- Lowest level of a 35 g indoor hovercraft: it walls in the air cushion and takes bumps against furniture.
- Datum: hull origin, on the centre line at the underside of the deck above; y points aft.
- That deck is a circle of radius 46.5 mm centred at y = -2, with a tail 61 mm wide to y = 76. The joint must be airtight.
- Air arrives through two 35 mm openings at x = ±22.3, y = 3. Leave them clear.
- A cover under the deck reaches x = ±21 and y = 72.5.
- The lowest hard part hangs 3.5 mm below the deck and must stay off the floor.
- A camera lens reaches y = -48.6 and must not hit a wall first.
- Cushion pressure: at most 55 Pa.
- Room: 110 mm wide, 150 mm long.
- Smooth, dry floors; 3,000 a year.

The rim has to seal, cushion knocks and weigh little, so it is one ring of EVA foam, die-cut from 5 mm sheet. That thickness leaves 1.5 mm under the lowest hard part.

The cavity sets the inside. A circle of radius 41 centred at y = 3 passes 1.2 mm outside the air openings. A tail 55 wide runs to y = 73, just behind the cover. Together they give about 70 cm², so 0.34 N / 0.0070 m² = 49 Pa.

The outside is a circle of radius 49 centred at y = -1. Its bow lies at y = -50, 1.4 mm ahead of the lens. The tail is 69 wide and ends at y = 78. The wall is 12 mm thick at the bow, 8 at the sides and 5 at the stern. The deck laps the cavity's edge by at least 2 mm, and this narrow glue line must be unbroken.

CAD program (CadQuery, mm):

```python
"""Cushion rim. Its underside is on z = 0; the brief's datum, the underside of the deck above, is at z = 5."""

import math

import cadquery as cq

RIM_T = 5
RIM_R, RIM_Y, RIM_TAIL_W, RIM_STERN, RIM_CORNER = 49, -1, 69, 78, 10
CUSHION_R, CUSHION_TAIL_W, CUSHION_STERN, CUSHION_CORNER = 41, 55, 73, 6  # air cavity inside the rim
EDGE_R = 1.5  # inward corners of the outside, where the circle meets the tail
LIFT_Y = 3


def keyhole(radius, centre_y, tail_w, stern, corner, neck):
    """The plan of each level: a saucer and a tail."""
    x = tail_w / 2
    neck_y = centre_y + math.sqrt(radius**2 - x**2)
    return (
        cq.Workplane("XY")
        .moveTo(-x, neck_y)
        .threePointArc((0, centre_y - radius), (x, neck_y))
        .lineTo(x, stern)
        .lineTo(-x, stern)
        .close()
        .extrude(RIM_T)
        .edges("|Z and >Y")
        .fillet(corner)
        .edges("|Z")
        .edges("<Y")
        .fillet(neck)
    )


rim = keyhole(RIM_R, RIM_Y, RIM_TAIL_W, RIM_STERN, RIM_CORNER, EDGE_R).cut(
    keyhole(CUSHION_R, LIFT_Y, CUSHION_TAIL_W, CUSHION_STERN, CUSHION_CORNER, CUSHION_CORNER)
)

result = rim
```
